A milling head's hardened quill, 179.98 mm across, needs a lower guide that can also lock it, without pushing it off centre, against 6 kN along its axis, while the feed screw carries its weight. From the housing's lower face, 236 mm across, a 198 H6 seat runs 69 mm up; 50 mm up and 108 mm to one side of the quill's axis, two 36 mm steel sleeves lie on one line, with their inner ends 27 mm either side of the middle, and are drawn together with 14 kN. The 12 kN side load of the cut puts about 12 × 486/219 = 27 kN on the guide with the quill 80 mm out, coolant and chips come from below, an O-ring 181 mm across must pass up through it at assembly, and the yearly need is 60.

To grip without shifting the quill, the collar closes round it like a band. A 3 mm slit and a 12 mm gap free two arms of 140° each, 34 mm high. The sleeves push 16° from the gap's middle, so only 124° of each arm is pulled tight. Together the arms hold about 14 kN × 4.33 rad × 0.1 friction = 6.1 kN against the 6 kN asked. That leaves next to no reserve, so the first collar is to be tested for slip at 6 kN.

Ductile iron lets the 9 mm thick arms flex and still makes a good sliding bore. The collar is turned from continuously cast tube, ground as a closed ring, then slit and honed. Below the slit the bore stays a closed ring and guides the quill.

The sleeves push on shoulders in round recesses, above and below which the arms keep their full thickness. Stress at the shoulders' roots is estimated at 310 N/mm² and is still to be tested.

A 14 mm flange takes six M8 screws and three jacking threads. A groove holds a felt wiper, and 20° ramps at the mouth and the slit save the O-ring from being cut.

The model, in build123d:

```python
"""Clamp collar. A slit and a gap free two long arms. The sleeves draw their ends together, so that they grip all round like a band and leave the quill round.
The origin lies on the quill's axis in the flange's underside, 14 mm below the housing's lower face. The _Z values count from the head's swivel axis, 268 mm above that face."""

import math
from build123d import *

PLAY = 0.04  # running and sliding fits, off the shaft; ground guides and pilots have half of it
O_RING_RAMP = 20  # degrees, at the steps and ports that the guide O-ring passes on its way in
CLEARANCE = {4: 4.5, 6: 6.6, 8: 9, 12: 13, 16: 16.5}
COUNTERBORE = {4: 8, 6: 11, 8: 14, 12: 20}
FLOOR_R = 0.75
FOOT_Z = -268
FOOT_R = 118
SCALLOP_DEPTH = 1
QUILL_D = 180
COLLAR_D, COLLAR_Z, COLLAR_CIRCLE, COLLAR_SCREWS, COLLAR_SINK = 198, (-282, -200), 214, 6, 9
GUIDE_MOUTH_D = 183
COLLAR_ARM_H, COLLAR_ARM_GAP, COLLAR_SLIT = 34, 12, 3
SLIT_Z = (COLLAR_Z[1] - COLLAR_ARM_H - COLLAR_SLIT, COLLAR_Z[1] - COLLAR_ARM_H)
SLIT_SAW_D, SLIT_PATH_R, SLIT_SWEEP = 125, 114, 107  # the saw's centre goes so many degrees either side of the gap, which frees 140 degrees of each arm
WIPER_D = 192
WIPER_Z = -278
FELT_T = 5
CLAMP_Y = 108
CLAMP_Z = -218
CLAMP_BORE = 36
SLEEVE_GAP = 27
ARM_SEAT_D, ARM_SEAT_ROOT_R = 38.6, 2.3  # the recess behind each shoulder; its root clears the sleeve's chamfer
DOWN = (Align.CENTER, Align.CENTER, Align.MAX)
CUT = Mode.SUBTRACT


def facing(way, x=0, y=0, z=0):
    """A place whose own z points the given way."""
    turn = {"+x": (0, 90, 0), "-x": (0, -90, 0), "+y": (-90, 0, 0), "-y": (90, 0, 0), "+z": (0, 0, 0), "-z": (180, 0, 0)}
    return Location((x, y, z), turn[way])


def bolt_circle(d, count, start=0):
    return [Rot(0, 0, start + 360 * k / count) * Pos(d / 2, 0) for k in range(count)]


def middle(pair):
    return (pair[0] + pair[1]) / 2


def ramp(large, small=QUILL_D):
    """The length of the cone that leads an O-ring from one diameter to the other."""
    return round((large - small) / 2 / math.tan(math.radians(O_RING_RAMP)), 1)


COLLAR_HOLES, JACKING_HOLES = bolt_circle(COLLAR_CIRCLE, COLLAR_SCREWS, 30), bolt_circle(COLLAR_CIRCLE, COLLAR_SCREWS // 2)
ARM_SHOULDERS = [facing(way, side * SLEEVE_GAP, CLAMP_Y, CLAMP_Z - COLLAR_Z[0]) for way, side in (("-x", -1), ("+x", 1))]


def outline(plane, *corners):
    """A closed outline. A third number rounds that corner, or chamfers it if negative."""
    with BuildSketch(plane) as sketch:
        with BuildLine():
            Polyline(*[corner[:2] for corner in corners], close=True)
        make_face()
        for u, v, size in [corner for corner in corners if len(corner) == 3]:
            vertex = sketch.vertices().sort_by_distance((u, v, 0))[0]
            if size > 0:
                fillet(vertex, size)
            else:
                chamfer(vertex, -size)
    return sketch.sketch


def turned(*corners, zero=0):
    """Half the section of a round piece, as (diameter, height); the height 'zero' becomes the piece's origin."""
    return outline(Plane.XZ, *[(d / 2, z - zero, *edge) for d, z, *edge in corners])


def undercut(d, z, side=1):
    """The corners, from below, of a relief DIN 509 E 0.8 x 0.3 at the shoulder z of a ground seat, which lies above it (1) or below (-1)."""
    return [(d - 0.6, z, 0.8), (d - 0.6, z + 1.4 * side), (d, z + 2.5 * side)][::side]


def clip_groove(d, clip, z):
    """The corners of a ring groove, here the felt wiper's, from z upward."""
    groove_d, width = clip[:2]
    return (d, z), (groove_d, z), (groove_d, z + width), (d, z + width)


def scallop(diameters, heights):
    """The corners, from below, of a shallow recess in a bore, with a ramp at each end."""
    (small, large), (low, high) = diameters, heights
    return (small, low - ramp(large, small)), (large, low), (large, high), (small, high + ramp(large, small))


def bore(d, depth):
    Cylinder(d / 2, depth, align=DOWN, mode=CUT)


def screw_hole(d, depth, sink=0):
    bore(CLEARANCE[d], depth)
    if sink:
        bore(COUNTERBORE[d], sink)


def pocket(floor, height, corner=FLOOR_R):
    """Cut with a bull-nose mill, which leaves the corner round the floor rounded."""
    with BuildPart() as room:
        extrude(floor, height)
        fillet(room.faces().sort_by_distance(floor.center())[0].edges(), corner)
    add(room.part, mode=CUT)


def collar_gap():
    """The floor of the gap between the arms."""
    with BuildSketch(Plane.XY.offset(middle(SLIT_Z) - COLLAR_Z[0])) as floor:
        with Locations((0, (QUILL_D + COLLAR_D) / 4)):
            SlotCenterToCenter(COLLAR_D - QUILL_D, COLLAR_ARM_GAP, rotation=90)
    return floor.sketch


def arm_seat(shoulder):
    """The floor of the round recess in which a sleeve lies; above and below it the arm keeps its whole thickness."""
    with BuildSketch(Plane(shoulder)) as floor:
        Circle(ARM_SEAT_D / 2)
    return floor.sketch


def clamp_collar_blank():
    """Cones lead the guide O-ring into its bore and over the slit."""
    (bottom, top), felt_top = COLLAR_Z, WIPER_Z + FELT_T
    with BuildPart() as blank:
        revolve(turned((GUIDE_MOUTH_D, bottom, -1), (2 * FOOT_R, bottom, -1.5), (2 * FOOT_R, FOOT_Z), *undercut(COLLAR_D - PLAY, FOOT_Z), (COLLAR_D - PLAY, top, -1),
                       (QUILL_D, top, -0.5), *reversed(scallop((QUILL_D, QUILL_D + 2 * SCALLOP_DEPTH), SLIT_Z)), (QUILL_D, felt_top + ramp(GUIDE_MOUTH_D)),
                       *reversed(clip_groove(GUIDE_MOUTH_D, (WIPER_D, FELT_T), WIPER_Z)), zero=bottom))
    return blank.part


bottom, top = COLLAR_Z
with BuildPart() as collar:
    add(clamp_collar_blank())
    for shoulder in ARM_SHOULDERS:
        pocket(arm_seat(shoulder), CLAMP_BORE, ARM_SEAT_ROOT_R)
    extrude(collar_gap(), top - bottom, mode=CUT)
    with BuildSketch(Plane.XY.offset(SLIT_Z[0] - bottom)):
        with BuildLine(mode=Mode.PRIVATE):
            path = CenterArc((0, 0), SLIT_PATH_R, 90 - SLIT_SWEEP, 2 * SLIT_SWEEP)
        SlotArc(path.edge(), SLIT_SAW_D)
    extrude(amount=COLLAR_SLIT, dir=(0, 0, 1), mode=CUT)
    with Locations(*[facing("-z") * hole for hole in COLLAR_HOLES]):
        screw_hole(8, FOOT_Z - bottom, COLLAR_SINK)
    with Locations(*[facing("-z") * hole for hole in JACKING_HOLES]):  # threads for forcing it off
        bore(8, FOOT_Z - bottom)

result = collar.part
```
